A pull of 60 N on the mains cord of a hand tool must not reach the terminals. This piece holds the cord inside the grip.

The cord is a rubber one, 7.2 mm across. It lies on a saddle rib 2 mm wide along the cord. On either side of it stands a screw boss, 7.2 mm across, with 16 mm between the centres; the boss tops are 5.5 mm above the saddle. The screws are 3.5 x 13 mm thread-forming ones with 6.6 mm heads, and at least 8 mm of each must reach into its boss. Along the cord there is 5 mm of free room on either side of the screws' line.

It has to insulate and must not cut the sheath. The fitter in a repair shop should be able to tighten it without judging the force. Quantity: 10,000 a year.

Tightening without judgement means a hard stop: the clamp screws down flat onto both bosses, so its underside always ends 5.5 mm above the saddle, 1.7 mm less than the cord's diameter.

A plain bar would pinch the cord only at the narrow saddle. So the underside has a pocket, 3.5 mm along the cord and 1.7 mm deep, right over the saddle. The ribs left on either side, about 2.25 mm each, press the sheath down beside the saddle and put a wave into it, which holds better than pressure alone. The pocket's edges are rounded inside, but the sheath bears on the ribs' lower edges, which press up to 1.7 mm into it and could cut it if they were sharp. So the pocket's mouth and the bar's lower rim have a radius of 0.5 mm, which leaves each rib about 1.25 mm of flat. The saddle presses from below as hard as both ribs together, so the grip's designer is asked for the same radius on its two edges across the cord; that leaves it 1 mm of flat.

The piece is a round-ended bar of 24 x 8 x 3.5 mm, which leaves 9.5 mm of screw for the bosses. The holes are 3.9 mm, with about 2 mm of wall. It is moulded in PA6-GF30 V0, stiff and insulating. Holes and pocket lie along the pull, so the mould needs no slide; it parts 0.5 mm above the underside, where the rim's radius ends. The 60 N pull is still to be tested.

The model, in OpenSCAD:

```openscad
// Cord clamp.

$fn = 48;

DRAFT = 1;
CASE_HOLE = 3.9;
CLAMP_SPAN = 16;
CLAMP_W = 8;
CLAMP_T = 3.5;
CLAMP_GAP = 5.5;
CLAMP_POCKET = [3.5, 8];
CORD_D = 7.2;

CLAMP_TAPER = 2;
POCKET_DRAFT = 5;
POCKET_R = 0.6;
EDGE_R = 0.5;  // on the lower edges, where the sheath bears
EDGE_STEP = 30;  // degrees
eps = 0.01;


// Round holes through the height h, d across at the top and wider by the draft toward the bottom.
module pegs(places, d, h, angle = DRAFT) {
    for (p = places)
        translate([p[0], p[1], -eps])
            cylinder(h = h + 2 * eps,
                     r1 = d / 2 + (h + eps) * tan(angle),
                     r2 = d / 2 - eps * tan(angle));
}

// A pocket of the given size at z = 0, narrower by the draft toward its rounded top.
module pocket(size, h, angle, r) {
    hull()
        for (z = [-2 * r, h - r], sx = [-1, 1], sy = [-1, 1]) {
            inset = z * tan(angle) + r / cos(angle);
            translate([sx * (size[0] / 2 - inset), sy * (size[1] / 2 - inset), z])
                sphere(r);
        }
}

// A point of the lower edges' radius: how far it is set back from the wall, and its height.
function edge(a) = [EDGE_R * (1 - sin(a)), EDGE_R * (1 - cos(a))];

// The radius round a pocket's mouth: a stack of flat funnels, each run on by eps along its slope so that they overlap.
module mouth(size, angle, r) {
    inset = r + EDGE_R * tan(angle);
    for (a = [EDGE_STEP : EDGE_STEP : 90]) {
        low = edge(a - EDGE_STEP);
        high = edge(a);
        slope = (low[0] - high[0]) / (high[1] - low[1]) + tan(angle);
        h = high[1] - low[1] + 2 * eps;
        top = inset + high[0] - high[1] * tan(angle) - eps * slope;
        hull()
            for (sx = [-1, 1], sy = [-1, 1])
                translate([sx * (size[0] / 2 - inset), sy * (size[1] / 2 - inset), low[1] - eps])
                    cylinder(h = h, r1 = top + h * slope, r2 = top);
    }
}

// Two for the screws, and a pocket over the saddle: the two ribs beside it bite into the cord's sheath.
module clamp_holes() {
    pegs([for (s = [-1, 1]) [0, s * CLAMP_SPAN / 2]], CASE_HOLE, CLAMP_T);
    pocket(CLAMP_POCKET, CORD_D - CLAMP_GAP, POCKET_DRAFT, POCKET_R);
    mouth(CLAMP_POCKET, POCKET_DRAFT, POCKET_R);
}

module clamp() {
    difference() {
        hull()
            for (s = [-1, 1])
                translate([0, s * CLAMP_SPAN / 2, 0])
                    rotate_extrude()  // a round end, with the radius on its lower rim
                        polygon(concat([[0, 0]],
                                       [for (a = [0 : EDGE_STEP : 90])
                                           [CLAMP_W / 2 - edge(a)[0] - edge(a)[1] * tan(CLAMP_TAPER), edge(a)[1]]],
                                       [[CLAMP_W / 2 - CLAMP_T * tan(CLAMP_TAPER), CLAMP_T], [0, CLAMP_T]]));
        clamp_holes();
    }
}

clamp();
```
